The lifting arm of our welding positioner swings on bronze bushes at its rear end, and each bush needs a proper seat. That seat is your part: four per machine, 80 a year.

The bush is 70 mm outside, 60 inside and 50 long, with a flange 78 × 2 mm at its outer end. Its grease hole is 12 mm behind the flange's seat and must line up with an M8 × 1 nipple. The arm plate is 25 mm thick; its inner face is level with the bush's inner end. The bush must be backed over its full length and sit in line with three others across the machine.

Each seat carries up to 95 kN across the axis, with slow swings of 47 degrees. The machine's base lies 80 mm below the axis, so keep within a 75 mm radius, nipple included.

The arm plate alone would back only 25 of the bush's 50 mm, at 95,000 / (60 × 25) = 63 N/mm² on the bronze. Backed over all 50 mm, the bronze bears 95,000 / (60 × 50) = 32 N/mm². So the seat is a steel ring 50 mm long, welded through the plate, level with its inner face and standing 25 mm proud outside.

It is sawn from thick S355 tube, 90 mm outside. Tube leaves little to bore out, and S355 welds readily to the arm. The 70 mm bore is finished after welding, in one line with the other seats, since weld shrinkage would spoil an earlier one. That leaves a 10 mm wall, enough thread for the nipple. Both mouths have a 1 mm lead-in for pressing the bush.

The radial nipple hole is 12 mm from the flange end, over the bush's own hole. At 45 mm radius the ring leaves 30 mm to the limit for the nipple.

CAD program (CadQuery, mm):

```python
"""Arm boss. It backs the whole of a rear bush. z = 0 is its inner end, level with the arm plate's inner face; the bush's flange seats at z = 50"""

import cadquery as cq

ARM_BOSS = 50  # at the rear pins
LEAD_IN = 1  # bores are machined, with a lead-in at each end
BUSH_D = 70
OIL_AT = 12
SLEEVE_D = 90
NIPPLE = 8

boss = (
    cq.Workplane("XY")
    .circle(SLEEVE_D / 2)
    .circle(BUSH_D / 2)
    .extrude(ARM_BOSS)
    .edges("%CIRCLE")
    .edges(cq.selectors.RadiusNthSelector(0))
    .chamfer(LEAD_IN)
)

nipple_hole = (
    cq.Workplane("YZ", origin=(0, 0, ARM_BOSS - OIL_AT))
    .circle(NIPPLE / 2)
    .extrude(SLEEVE_D)
)

result = boss.cut(nipple_hole)
```
